An inductive switch reports that a folding camera mast is upright, and this part holds it on the fixed lower mast. The switch is M12, 70 mm long and upright, with two nuts 18 mm across flats. Its axis stands 25 mm off the mast's face, in line with a vertical slot for M6 nuts, and its sensing face must come 9 mm above the mast's top, 1 mm below a steel target. A hinge plate swings past in a plane 15 mm to one side of the slot's middle. The switch weighs 35 g and is set once by its nuts. One a year, for damp air.

The swinging hinge plate limits the width. At 24 mm the bracket stays 3 mm clear of it, yet still carries the switch nut, which is 20.8 mm over its corners.

The shape is a simple angle of 3 mm sheet aluminium, laser-cut and bent once. Its shelf reaches 39 mm out and has a 12.5 mm hole at 25 mm. I set the shelf 23 mm below the mast's top, so 32 mm of the switch stands above it and 35 mm below, with thread for a nut on each side.

The leg hangs down along the slot. Two M6 screws, 20 and 45 mm below the shelf, keep it from turning, and the slot lets the whole bracket slide for a first setting. For 35 g, stiffness is ample. The aluminium stays uncoated.

The model, in FreeCAD:

```python
"""Switch bracket."""

import math

import FreeCAD as App
import Part
from FreeCAD import Vector

X, Y, Z = Vector(1, 0, 0), Vector(0, 1, 0), Vector(0, 0, 1)
CLEAR = {2: 2.4, 3: 3.4, 4: 4.5, 5: 5.5, 6: 6.6, 8: 9, 10: 11, 12: 13.5}
SWITCH_HOLE = 12.5
MAST_SWITCH = (-15, 55)
SHELF_SCREWS = (-45, -20)
SHELF_W = 24  # narrower than the mast, so that the hinge cheek swings past it
PROFILE = 30
GUSSET_T = 3


def rods(d, points, along, length):
    return [Part.makeCylinder(d / 2, length, Vector(*p), along) for p in points]


def make_switch_bracket():
    """On the lower mast's far face, which is y = 0; z = 0 is the top of its shelf"""
    t, reach = GUSSET_T, MAST_SWITCH[1] - PROFILE
    end, bottom = reach + 14, SHELF_SCREWS[0] - 12
    inner, outer = t, 2 * t  # bend radii

    def at(y, z):
        return Vector(-SHELF_W / 2, y, z)

    def on_bend(r):
        """The middle of the bend's arc of radius r."""
        return at(outer - r * math.sqrt(0.5), -outer + r * math.sqrt(0.5))

    profile = Part.Wire([
        Part.LineSegment(at(end, 0), at(outer, 0)).toShape(),
        Part.Arc(at(outer, 0), on_bend(outer), at(0, -outer)).toShape(),
        Part.LineSegment(at(0, -outer), at(0, bottom)).toShape(),
        Part.LineSegment(at(0, bottom), at(t, bottom)).toShape(),
        Part.LineSegment(at(t, bottom), at(t, -outer)).toShape(),
        Part.Arc(at(t, -outer), on_bend(inner), at(outer, -t)).toShape(),
        Part.LineSegment(at(outer, -t), at(end, -t)).toShape(),
        Part.LineSegment(at(end, -t), at(end, 0)).toShape(),
    ])
    bracket = Part.Face(profile).extrude(X * SHELF_W)

    holes = rods(CLEAR[6], [(0, 0, z) for z in SHELF_SCREWS], Y, t)
    holes += rods(SWITCH_HOLE, [(0, reach, 0)], -Z, t)
    return bracket.cut(holes)


result = make_switch_bracket()
Part.show(result)
```
